A hinged hood of about 10 kg needs a fixed sill under its front edge and a wall under its left side, in a cleanroom machine of which 60 are built a year. From the lock's left face (x = 0), the cassette bay's rear (y = 0) and the deck (z = 0), the hood's front lands at y = 65, z = 165.5 from x = 0 to 483, its side runs back to y = 767, wafers and their slide pass below at x = 220 to 390 up to z = 91, a door plate with screw heads stands at x = 502 from y = 48 on, and the bay's side is at x = 74.5. Fixings are M4 in the lock at y = 424.5 and 724.5, z = 20, and M5 in the deck at (488, 21.5); a gas spring pushes forward and down with 130 N at (207, 103, 187.5), and an M16 switch must sense the hood at (64, 189.5).

The base is a bridge over the wafers' lane with a long side wall. I cut and fold it in one piece from 1.5 mm stainless 304, which needs no special tools. Its corners stay open and need no weld: the front return ends 4.5 mm under the bridge.

- **Bridge:** its top lies at z = 165.5 and its underside at 164, clear of the wafers.
- **Right leg:** it stands on a 26 mm foot with the M5 screw. It ends at y = 42.5, before the door plate, whose screw heads it would otherwise hit.
- **Left wall:** it runs back to the end of the hood's side and is screwed flat to the lock. A front return 76 mm wide closes the gap to the bay.
- **Rear lip:** 42 mm high and 440 mm long. It stiffens the 500 mm span, gives the gas spring's lug a surface to be welded to, and holds the switch in a 16.2 mm hole.

The model, in OpenSCAD:

```openscad
// Hood base. The wall under the hood's left side, and the apron on which its front comes down; the apron's lip carries the switch and the gas spring.
// Drawn in the machine's coordinates: the brief's zero point lies at (-542, 475.5, 710).

$fn = 96;
eps = 0.01;

T = 1.5;  // all panel sheet; the inside bend radius is one thickness
CLEAR_4 = 4.5;
CLEAR_5 = 5.5;
X_SEND = -227;
DECK = 710;
PANEL_DEPTH = 15;
BAY_X = [-467.5, 381.5];
BAY_BACK = 474;
LANE_TOP = 874;
ISO_END = -315;
HOOD_X = [X_SEND + ISO_END - T, -59];
HOOD_Y = [540, 1243];
HOOD_SEAT = LANE_TOP + T;
APRON_Y = [BAY_BACK + 2 * T, HOOD_Y[0] + PANEL_DEPTH];  // the hood's base bridges the wafer's lane
APRON_END = -40;
APRON_LEG_END = 518;
APRON_LIP_X = [-530, -90];
APRON_LIP_H = 42;
APRON_SCREW = [-54, 497];
HOOD_SWITCH = [-478, HOOD_SEAT + 24];
HOOD_SIDE_SCREWS = [for (y = [900, 1200]) [y, DECK + 20]];
PANEL_HOLE = 16.2;

left = HOOD_X[0];
front = APRON_Y[0];
back = APRON_Y[1];

function way(a, b) = (b - a) / norm(b - a);
function normal(v) = [-v[1], v[0]];

// One face of a bent sheet, with radius r at its bends.
function face(line, r) =
    let (n = len(line) - 1, inset = 2 * T - r)
    [
        line[0] + inset * normal(way(line[0], line[1])),
        for (i = [1 : 1 : n - 1])
            let (a = way(line[i - 1], line[i]),
                 b = way(line[i], line[i + 1]),
                 centre = line[i] + 2 * T * (b - a))
            for (s = [0 : 360 / $fn : 90])
                centre + r * (a * sin(s) - b * cos(s)),
        line[n] + inset * normal(way(line[n - 1], line[n]))
    ];

// Bent sheet: line is the outer face, the thickness lies to its left.
// Every bend is a square turn to the left.
module folded(line, length) {
    inner = face(line, T);
    linear_extrude(length)
        polygon(concat(face(line, 2 * T),
                       [for (i = [len(inner) - 1 : -1 : 0]) inner[i]]));
}

module block(low, high) {
    translate(low) cube(high - low);
}

module apron() {
    difference() {
        translate([0, back - 2 * T, 0])
            rotate([90, 0, 0])
                folded([[APRON_END - 26, DECK], [APRON_END, DECK], [APRON_END, HOOD_SEAT],
                        [left, HOOD_SEAT], [left, DECK]], back - 2 * T - front);
        block([APRON_END - 26 - eps, APRON_LEG_END, DECK - eps],
              [APRON_END + eps, back, DECK + 2 * T]);
        block([APRON_END - 3 * T, APRON_LEG_END, DECK - eps],
              [APRON_END + eps, back, HOOD_SEAT + eps]);
        block([left - eps, front - eps, DECK - eps],
              [left + T + eps, front + 3 * T, HOOD_SEAT - 3 * T]);
    }
}

difference() {
    union() {
        apron();

        // side wall
        block([left, back - 2 * T, DECK], [left + T, HOOD_Y[1], HOOD_SEAT - 3 * T]);

        // apron's lip
        translate([APRON_LIP_X[0], 0, 0])
            rotate([90, 0, 90])
                folded([[back - 2 * T, LANE_TOP], [back + T, LANE_TOP],
                        [back + T, HOOD_SEAT + APRON_LIP_H]], APRON_LIP_X[1] - APRON_LIP_X[0]);

        // front corner
        translate([0, 0, DECK])
            folded([[left, front + 4 * T], [left, front], [BAY_X[0], front]],
                   HOOD_SEAT - 4 * T - DECK);
    }

    for (p = HOOD_SIDE_SCREWS)
        translate([left - eps, p[0], p[1]])
            rotate([0, 90, 0])
                cylinder(d = CLEAR_4, h = T + 2 * eps);

    translate([HOOD_SWITCH[0], back - eps, HOOD_SWITCH[1]])
        rotate([-90, 0, 0])
            cylinder(d = PANEL_HOLE, h = T + 2 * eps);

    translate([APRON_SCREW[0], APRON_SCREW[1], DECK - eps])
        cylinder(d = CLEAR_5, h = T + 2 * eps);
}
```
